A short shaft is needed between a gearbox and a crank in a robot's shoulder. Datum: the crank's outer face, measuring toward the gearbox. The crank has a 40 mm bore, six M8 threads on a 74 circle, and three 10.03 holes midway between threads. The gearbox's output face is at 27, with a 30 mm bore and matching holes; its M8 screws run right through to the crank. Three pins of 10.01 join all three pieces and must sit tight in yours. A bearing with a 100 mm bore, 13 wide, sits from 14 to 27 and carries one side of the robot's arm, up to about 5 kN. The torque is 300 N m in steady work and 750 at peak. Its space is open to the workshop's air at the back. We build 800 robots a year with one each.

Torque passes by friction between flat faces. Six M8 screws at 24 kN hold 6 x 24,000 x 0.15 x 0.037 = 800 N m, above the 750 peak. So the shaft is a thick disc, 27 mm long, with a spigot at each end: 39.96 across and 8 long for the crank, 29.96 and 3 long for the gearbox.

I turn it from C45, which is strong enough at this size without heat treatment. Only the bearing's length is ground, to 100.015 for a tight inner ring. The rest is 99.5, so the ring slides over it freely and meets a short cone before its seat.

Six 9 mm holes let the screws through. Three more, reamed to 9.98, grip the pins. A 20 mm bore runs through the middle.

Bare C45 rusts in the workshop's air, so before assembly the 99.5 length with its cone, the bore and the spigots' ends get a thin film of rust-preventing wax. The flat faces round the spigots must stay clean and dry, as the friction sum counts on them: if wax brought the 0.15 down to 0.10, the screws would hold only 533 N m, short of the peak. So once the film has dried, both faces are wiped with solvent, and then the shaft goes in. The model's note says the same.

CAD program (OpenSCAD, mm):

```openscad
/* Crank shaft. The crank's outer face, the datum, lies at z = 43, and the gearbox's output face at z = 70.

Before assembly the 99.5 length with its cone, the bore and the spigots' ends get a thin film of rust-preventing wax.
The flat faces round the spigots carry the torque by friction: wipe them with solvent, and keep them clean and dry. */

$fn = 96;

LEAD = 0.5;
SLIP = 0.04;
TIGHT = 0.01;
CLEAR_8 = 9;
RV_X = 70;
RV_OUT_D = 100;
RV_OUT_PCD = 74;
RV_BORE = 30;
DOWEL_PRESS = 9.98;
CRANK_X = 21;
CRANK_T = 22;
CRANK_PILOT = 40;
eps = 0.1;

module ring(pcd, count, start = 0) {
    for (k = [0 : count - 1])
        rotate([0, 0, start + 360 * k / count])
            translate([pcd / 2, 0, 0])
                children();
}

module rod(d, z0, z1) {
    translate([0, 0, z0])
        cylinder(d = d, h = z1 - z0);
}

CRANK_FACE = CRANK_X + CRANK_T;
CRANK_SEAT = RV_OUT_D + 1.5 * TIGHT;  // k5

pilot_r = (CRANK_PILOT - SLIP) / 2;
body_r = (RV_OUT_D - 0.5) / 2;
seat_r = CRANK_SEAT / 2;
spigot_r = (RV_BORE - SLIP) / 2;

CRANK_SHAFT = [
    [10, CRANK_FACE - 8],
    [pilot_r - 1, CRANK_FACE - 8],
    [pilot_r, CRANK_FACE - 7],
    [pilot_r, CRANK_FACE],
    [body_r - 1, CRANK_FACE],
    [body_r, CRANK_FACE + 1],
    [body_r, RV_X - 16],
    [seat_r, RV_X - 14],
    [seat_r, RV_X - LEAD],
    [seat_r - LEAD, RV_X],
    [spigot_r, RV_X],
    [spigot_r, RV_X + 3 - LEAD],
    [spigot_r - LEAD, RV_X + 3],
    [10, RV_X + 3]
];

difference() {
    rotate_extrude($fn = 360)
        polygon(CRANK_SHAFT);

    // reducer bolts
    ring(RV_OUT_PCD, 6)
        rod(CLEAR_8, CRANK_FACE - eps, RV_X + eps);

    // reducer pins
    ring(RV_OUT_PCD, 3, 30)
        rod(DOWEL_PRESS, CRANK_FACE - eps, RV_X + eps);
}
```
